In a circuit breaker's welded frame, two inner partitions carry the middle bearings of the main shaft. This part holds one such bearing.

- Datum: the frame's centre plane, x outward. The partition's outer face is at x = 45. It is 4 mm sheet with a 40 mm hole on the shaft's axis.
- The bearing is a 6005 (25 x 47 x 12). It sits from x = 47.5 to 59.5 and is pressed in from outside. A circlip on the shaft stands beyond it.
- Levers on the shaft begin at x = 64.5.
- Four bearings stand in line over 551 mm, and welding pulls the frame out of true.
- A buffer stops the opening shaft with 40 J/4 mm = 10 kN. The shaft runs on through all four bearings, so on rigid seats the worst one takes 1.06 of that and 1.14 of a spring's 810 N, 11.5 kN together.
- The shaft swings 32 degrees, 10,000 times.
- Yearly need: 2,000.

A 4 mm partition is too thin to seat a 12 mm wide bearing, so a ring is welded to it. I turn the ring from S235 tube, which welds to the sheet and leaves little to cut away.

Welding would spoil a finished seat. The seat is therefore bored in the welded frame, in line with the other three, to 46.98 mm. That gives the 47 mm bearing a light press fit, and a 0.4 mm chamfer leads it in.

A lip of 43 mm bore and 2.5 mm length stays at the partition's end. It gives the outer ring a shoulder 2 mm wide, and the boring tool stops there, clear of the sheet.

The outside is 55 mm, which leaves a 4 mm wall round the seat. The load spreads over the bearing's width: 11,500/(47 x 12) = 20 N/mm². The ring is 14.5 mm long in all and ends flush with the bearing, 5 mm short of the nearest lever.

The weak spot is the bearing, not the ring: 11.5 kN is 1.8 times a 6005's static rating of 6.55 kN. At that rating a 6.7 mm ball leaves a dent of 0.0001 of its diameter, and the dent grows about with the square of the load: 0.0001 x 6.7 x 1.8² = 0.002 mm. That is little for a shaft that only swings, but the stop is a shock. So the 10,000 swings must be run on a trial breaker, and its bearings then checked for play and rough running.

The part in FreeCAD (millimetres):

```python
"""Bearing boss. z = 0 lies on the partition's outer face, x = 45, and z points outward."""

import FreeCAD as App
import Part
from FreeCAD import Vector

BEARING_W = 12
BEARING_SEAT = 46.98
BOSS_D = 55
BOSS_LIP = 2.5
BOSS_LIP_D = 43
LEAD_IN = 0.5
SEAT_CHAMFER = 0.4


def turn(profile):
    """Revolves corners (radius, place along the axis) about the z axis."""
    points = [Vector(radius, 0, z) for radius, z in profile]
    face = Part.Face(Part.makePolygon(points + points[:1]))
    return face.revolve(Vector(0, 0, 0), Vector(0, 0, 1), 360)


def make_bearing_boss():
    top = BOSS_LIP + BEARING_W
    return turn([
        (BOSS_LIP_D / 2, 0),
        (BOSS_LIP_D / 2, BOSS_LIP),
        (BEARING_SEAT / 2, BOSS_LIP),
        (BEARING_SEAT / 2, top - SEAT_CHAMFER),
        (BEARING_SEAT / 2 + SEAT_CHAMFER, top),
        (BOSS_D / 2 - LEAD_IN, top),
        (BOSS_D / 2, top - LEAD_IN),
        (BOSS_D / 2, LEAD_IN),
        (BOSS_D / 2 - LEAD_IN, 0),
    ])


result = make_bearing_boss()
Part.show(result)
```
